Inside a robot vacuum's dust bin, something must hold a pleated filter of 70 x 25 x 8 and keep fluff and crumbs off it. Take the centre of the bin's outlet as datum. The holder slides down a channel 73.2 wide, onto a ledge 13.9 below centre. Lips in front bear on its face; the bin's rear wall is 10.35 behind them at centre height and leans away by 3 degrees toward the top. In that wall is the outlet, 66 x 22, with two notches 7 wide, 14 either side, whose tops are 14.1 above centre. The bin's cover closes it 22 above centre. It mustn't fall out when dirt is tipped out, yet must come out by hand for rinsing. Air flow is 1.3 l/s, and we make 100,000 a year.

Rinsing, and a catch that rubs past the bin's wall each time, point to polypropylene, moulded as a tray in one piece.

The tray is 72.8 x 27.8 outside, which leaves 0.2 each side in the channel. Its rim is cut to the rear wall's lean, so that it closes against the wall all round. The filter presses in from that side.

Toward the dirt is a grid 1.2 thick with 48 slots of 1.5 x 10.5. They stop crumbs, and their 756 mm² let the air through at 1.7 m/s.

Two nibs, 6 wide and 0.8 proud, click into the notches over the outlet. Both their flanks slope, so a firm pull frees them. A lug behind each nib covers its notch, which would otherwise let dust past the filter.

A tab 24 wide rises to 0.2 under the cover, for finger and thumb.

CAD program (build123d, mm):

```python
"""Strainer. A tray for the pleated filter, with a grid toward the dust; z points to the fan, and y up.
The origin is on the grid's front face, level with the outlet's centre and 10.35 in front of the bin's rear wall."""

import math
from build123d import *

THIN = 1.3  # the bin's walls
RIB = 1.2
DRAFT = 0.6  # degrees
PLAY = 0.2  # between mouldings that go together
BIN_REAR = -27
BIN_TOP = 54
BIN_WALL = THIN
BIN_WEDGE = 3
DETENTS, DETENT_WIDE, DETENT_Y, DETENT = (-14, 14), 6, 14, 0.8  # nibs on the strainer click into notches over the port, and let go at 2 to 4 N
PORT_Z = 32
FILTER_LONG = 70
FILTER_HIGH = 25
STRAINER_Y = -14.2
STRAINER_WALL = 1.4
CUT = Mode.SUBTRACT


def oblong(x0, x1, y0, y1, r=0):
    with BuildSketch() as outline:
        with Locations(((x0 + x1) / 2, (y0 + y1) / 2)):
            RectangleRounded(abs(x1 - x0), abs(y1 - y0), r) if r else Rectangle(abs(x1 - x0), abs(y1 - y0))
    return outline.sketch


def around(x, y, long, wide, r=0):
    return oblong(x - long / 2, x + long / 2, y - wide / 2, y + wide / 2, r)


def pad(outline, z0, z1, mode=Mode.ADD, draft=DRAFT, at=Location()):
    """Extrudes an outline from z0 to z1, narrowing toward z1."""
    solids = []
    for face in outline.faces():
        face = face if face.normal_at().Z > 0 else -face
        solid = Solid.extrude_taper(face, (0, 0, abs(z1 - z0)), draft) if draft else Solid.extrude(face, (0, 0, abs(z1 - z0)))
        solids.append((solid if z1 > z0 else solid.mirror(Plane.XY)).moved(at * Pos(0, 0, z0)))
    add(solids, mode=mode)


def slab(outline, z0, z1, mode=Mode.ADD, at=Location()):
    pad(outline, z0, z1, mode, 0, at)


def bin_rear(z):
    return BIN_REAR + (BIN_TOP - z) * math.tan(math.radians(BIN_WEDGE))


PORT_AT = Pos(0, bin_rear(PORT_Z), PORT_Z) * Rot(90 + BIN_WEDGE, 0, 0)  # on the bin's rear face, z pointing to the fan
STRAINER_AT = Plane((0, STRAINER_Y, PORT_Z), (1, 0, 0), (0, -1, 0)).location

long, high = FILTER_LONG + 2 * STRAINER_WALL, FILTER_HIGH + 2 * STRAINER_WALL
on_wall = STRAINER_AT.inverse() * PORT_AT
with BuildPart() as tray:
    pad(around(0, 0, long, high, 1), 0, 12)
    for x in DETENTS:  # lugs that cover the notches
        pad(oblong(x - DETENT_WIDE / 2 - 2, x + DETENT_WIDE / 2 + 2, high / 2 - 1, DETENT_Y + 1.3), 0, 12)
    slab(around(0, 0, 100, 60), -BIN_WALL - 0.03, 5, CUT, on_wall)  # its rim lies on the bin's leaning wall
    for x in DETENTS:  # nibs; the bin's leaning wall springs over them
        with BuildSketch(Plane(on_wall * Pos(x, DETENT_Y, -BIN_WALL) * Plane.YZ.location)):
            Polygon((-1.3, -0.1), (0.1, -0.1), (-0.65, DETENT), (-0.8, DETENT), align=None)
        extrude(amount=DETENT_WIDE / 2, both=True)
    pad(around(0, 0, FILTER_LONG + 0.16, FILTER_HIGH + 0.16), 12, RIB, CUT)
    slab(oblong(-12, 12, high / 2 - 1, BIN_TOP - PORT_Z - PLAY, 0.5), 0, RIB)  # grip
    with BuildSketch():
        with GridLocations(2.8, 12, 24, 2):
            Rectangle(1.5, 10.5)
    extrude(amount=RIB, mode=CUT)

result = tray.part
```
